- Centres the turning base of a telescope on its fixed ground board, while the base rests on sliding pads and turns by hand.
- Datum: top of the ground board. A 2.5 mm washer and a 1 mm shim ring (10 × 16 mm) lie on it, and the bush stands on the shim.
- The turning base has a 16.5 mm hole. Its floor's upper face is 44 mm above the datum.
- An M10 bolt runs down the middle. It clamps a 30 mm washer on the bush with about 2 kN.
- That washer must never squeeze the floor, which is 36 mm of plywood and may swell 2% in damp, yet must catch the base if it starts to tip.
- Side load: 10 N from a push on the tube. Slow turning, no lubricant.
- Yearly need: 50.

Two jobs set the sizes: a journal for the turning base and a spacer for the bolt. I turn it from brass C360, which cuts cleanly, doesn't rust in damp and slides dry against wood.

Length comes from the stack. The floor is at 44 mm, washer and shim take 3.5 mm, and swelling may add 0.7 mm. A bush of 41.5 mm ends 1 mm above the floor, so the base stays free when damp but can lift only that far.

The outside is 16 mm, 0.5 mm under the hole. The bore is 10.5 mm, to slip over the bolt. The outer edges have 0.5 mm chamfers, which help the bush into the hole. They leave end faces of 90 mm², so 2 kN gives 22 MPa, which is low for brass.

CAD program (OpenSCAD, mm):

```openscad
// Pivot bush. Its lower end lies on z = 0, which is 3.5 mm above the top of the ground board.

$fn = 96;

PLY = 18; // plywood sold as 3/4 in
BASE_PAD_T = 6;
RECORD_T = 2;
BOLT_HOLE = 10.5;
WASHER_T = 2.5; // ISO 7093, M10
BUSH_D = 16;
END_PLAY = 1;
SHIM_T = 1; // under the bush, picked to leave the end play whatever the plywood measures
GROUND_TOP = 3 * PLY;
ROCKER_Z = GROUND_TOP + BASE_PAD_T + RECORD_T;
FLOOR_Z = ROCKER_Z + 2 * PLY;
BUSH_L = FLOOR_Z + END_PLAY - GROUND_TOP - WASHER_T - SHIM_T;
EDGE = 0.5; // chamfer on turned ends

module bush() {
    rotate_extrude()
        polygon([
            [BOLT_HOLE / 2, 0],
            [BUSH_D / 2 - EDGE, 0],
            [BUSH_D / 2, EDGE],
            [BUSH_D / 2, BUSH_L - EDGE],
            [BUSH_D / 2 - EDGE, BUSH_L],
            [BOLT_HOLE / 2, BUSH_L]
        ]);
}

bush();
```
